Each driven wheel of a small toy car needs a hub between its axle and its soft tyre. The axle's end is a 2.0 mm seat, 5.0 mm long, with a straight knurl whose crests stand 0.04 mm proud, behind a shoulder of 2.8 mm on one side of the car and 3.5 mm on the other; the shoulder lies 7.2 mm from the car's swivel axis, and a plastic turret wall ends at 7.0 mm. The tyre is 18 mm across and 4 mm wide, has a 5.0 mm bore, and must sit with its inner face 8.0 mm from the swivel axis. It slips on the floor at 0.35 N at most, and must not creep round or off the hub before that. A child may also hold the wheel against 24 mN·m or shove it sideways with 20 N. The same hub should serve both sides: 100,000 a year.

Slip at 0.35 N and a 9 mm radius means 3.2 mN·m, which a small PP moulding carries easily; its grip on the axle when a child holds or shoves the wheel is to be tested. The core is 5.4 mm across and 4 mm long, so the tyre is stretched by 0.4 mm and grips it. Six ribs, 3 mm long and 0.25 mm proud, press into the tyre and key it against turning.

A flange 7 mm across and 0.8 mm thick fills the space from the axle's shoulder to the tyre's inner face. It stops the tyre from working inward and keeps it off the turret.

The bore goes right through at 1.92 mm. PP gives enough to stretch 4% over the seat and settle into the knurl. Its lead-in at the flange is steep and narrow, to leave a flat face for the shoulder, even the 2.8 mm one. A chamfer at the outer end helps the tyre on.

The model, in CadQuery:

```python
"""Drive hub. z = 0 is the tyre's inner face, 8.0 mm from the swivel axis; the flange lies below it, toward the turret."""

from math import radians, tan
import cadquery as cq

SHAFT_D = 2.0
WHEEL_GRIP = 0.08
WHEEL_BORE = SHAFT_D - WHEEL_GRIP
PRESS_FLARE = tan(radians(20))  # the lead-in of a pressed bore is steep, and leaves a face for the shoulder
LEAD_IN = 0.3
TYRE_W = 4.0
DRIVE_HUB_D = 5.4
DRIVE_FLANGE_D = 7.0
DRIVE_FLANGE_T = 0.8
HUB_RIBS, HUB_RIB = 6, (0.5, 0.6, 3.0)  # key the tyre

hub = cq.Workplane("XY").circle(DRIVE_HUB_D / 2).extrude(TYRE_W).faces(">Z").edges().chamfer(0.2)
ribs = (
    cq.Workplane("XY")
    .polarArray(DRIVE_HUB_D / 2, 180 / HUB_RIBS, 360, HUB_RIBS)
    .rect(HUB_RIB[0], HUB_RIB[1])
    .extrude(HUB_RIB[2])
)
flange = cq.Workplane("XY").circle(DRIVE_FLANGE_D / 2).extrude(-DRIVE_FLANGE_T)

r = WHEEL_BORE / 2
bore = (
    cq.Workplane("XZ")
    .polyline([
        (0, -DRIVE_FLANGE_T),
        (r + PRESS_FLARE * LEAD_IN, -DRIVE_FLANGE_T),
        (r, -DRIVE_FLANGE_T + LEAD_IN),
        (r, TYRE_W),
        (0, TYRE_W),
    ])
    .close()
    .revolve(360, (0, 0, 0), (0, 1, 0))
)

result = hub.union(ribs).union(flange).cut(bore)
```
